- Two of these plates form the fork in which the lower end of an arm's hydraulic cylinder pivots.
- Datum: the pin's axis. The pin is 29.9 mm across, for a 30 mm bore.
- The steel foot plate that they stand on is 74 mm below the axis, and they are welded to it.
- Two large upright side plates are welded to the same foot plate. They stand 160 mm outside the fork, one on either side, and cover the line of its bores.
- The cylinder's eye is 40 mm wide and 64 mm across. The plates' inner faces are 41 mm apart.
- A keeper bar stops the pin from turning. It takes one M8 screw, 45 mm from the axis, toward the foot.
- Load: up to 25 kN of thrust, shared by both plates. The cylinder leans 38° above level at the start and 67° at full stroke.
- The two bores must line up after welding.
- 6 a year, for outdoor use.

The low start is the hard case. Each plate takes 12.5 kN, of which 12.5 x cos 38° = 9.9 kN pushes level at 74 mm height. That bends the base with 730 N m.

So the outline widens downward, from a 35 mm radius round the pin to a base of 84. At 15 thick the base has a modulus of 17,600 mm³ and sees 42 MPa in bending and 6 in compression. The pin bears on 30 x 15 mm with 28 MPa, and 20 mm of steel surrounds its hole. S355 leaves the welds well inside their limits.

The plates are plasma-cut. The pin hole is drilled after welding, through both in a jig, since two holes made beforehand would be pulled out of line. This is done before the side plates are welded on, as they leave no room for the drill. The M8 thread for the keeper sits on the plate's middle line, where bending is least. Both plates have it, so they are one part.

The model, in CadQuery:

```python
"""Ram lug. Drawn lying flat: the pin's axis is z, and the foot is toward -y."""

import math
import cadquery as cq

SIDE_T = 15
PIN_D = 30
LUG_H = 74
LUG_R = 35
LUG_BASE = 84
KEEPER_ANCHOR = 45
LEAD_IN = 0.4  # at the mouths of bores


def polar(radius, angle):
    return radius * math.cos(math.radians(angle)), radius * math.sin(math.radians(angle))


# where the right flank, rising from the foot's corner, touches the round head
side = math.degrees(
    math.atan2(-LUG_H, LUG_BASE / 2) + math.acos(LUG_R / math.hypot(LUG_BASE / 2, LUG_H))
)
x, y = polar(LUG_R, side)

lug = (
    cq.Workplane("XY")
    .moveTo(-LUG_BASE / 2, -LUG_H)
    .lineTo(LUG_BASE / 2, -LUG_H)
    .lineTo(x, y)
    .threePointArc((0, LUG_R), (-x, y))
    .close()
    .extrude(SIDE_T)
    .faces(">Z")
    .workplane(origin=(0, 0, SIDE_T))
    .cskHole(PIN_D, PIN_D + 2 * LEAD_IN, 90)
    .faces(">Z")
    .workplane(origin=(0, -KEEPER_ANCHOR, SIDE_T))
    .hole(8)
)

result = lug
```
